Along the walkway side of a pallet cart, a sheet skirt needs something to hold its upper edge between the front corner post and the middle post.

- Clear length between the posts: 1,302.85 mm; welded at both ends.
- The skirt's plane is the outer face. Its M5 screws sit 255 mm above the rails, at -333.2, +16.8 and +366.8 from the sill's middle, counted toward the cart's front.
- Three upright bars that carry a pallet stop stand with their outer faces 25.4 mm inside the skirt's plane. They are welded to the sill.
- The pallet stop's flange rests on top, at 268 mm.
- Load: a person stepping on it, 1 kN. The uprights take the pallets' knocks down to the frame.
- Six a year.

There are 25.4 mm between skirt and uprights, so a rectangular tube of 25.4 x 38.1 x 3.2 mm fills the gap and touches both. I stand it on edge, with its top at 268 mm under the stop's flange. It is S235, sawn square to 1,302.85 mm.

Stepping on it at mid-length gives 326 N m. Even if the uprights carried nothing, that would be about 100 MPa on the tall axis. Lying flat, the same tube would be a good deal weaker.

The skirt's screws come from outside into a closed tube. Three 7 mm holes in the outer wall take M5 rivet nuts, 6 mm above the tube's middle line. The holes are not symmetrical about the sill's middle, so the end that faces the front has to be marked before welding.

The model, in CadQuery:

```python
"""Front side sill. Lies along x, with its outer face toward -y, so that x runs toward the car's front. The origin is the tube's middle, 248.95 above the rails."""

import cadquery as cq

NUT_HOLE = {4: 6, 5: 7, 6: 9, 10: 13}
SKIN = 1.9
LENGTH = 2800
FRAME_Y = LENGTH / 2 - SKIN
POST = 63.5
INNER_Y = FRAME_Y - POST
BAY = INNER_Y - POST / 2  # between a corner post and the middle post
BAY_Y = (INNER_Y + POST / 2) / 2
SKIRT_TOP = 268
SILL_SCREW_Z, SILL_SCREW_Y = 255, (350, 700, 1050)
SIDE_SILL = dict(w=25.4, h=38.1, wall=3.2, r=4)
SILL_Z = SKIRT_TOP - SIDE_SILL["h"] / 2


def bar(w, h, r):
    """A rounded bar along x, as long as the bay."""
    return cq.Workplane("XY").box(BAY, w, h).edges("|X").fillet(r)


end = -1
w, h, wall, r = (SIDE_SILL[key] for key in ("w", "h", "wall", "r"))

sill = bar(w, h, r).cut(bar(w - 2 * wall, h - 2 * wall, r - wall))
sill = (
    sill.copyWorkplane(cq.Workplane("XZ", origin=(0, -w / 2, 0)))
    .pushPoints([(end * (BAY_Y - y), SILL_SCREW_Z - SILL_Z) for y in SILL_SCREW_Y])
    .hole(NUT_HOLE[5], wall)
)

result = sill
```
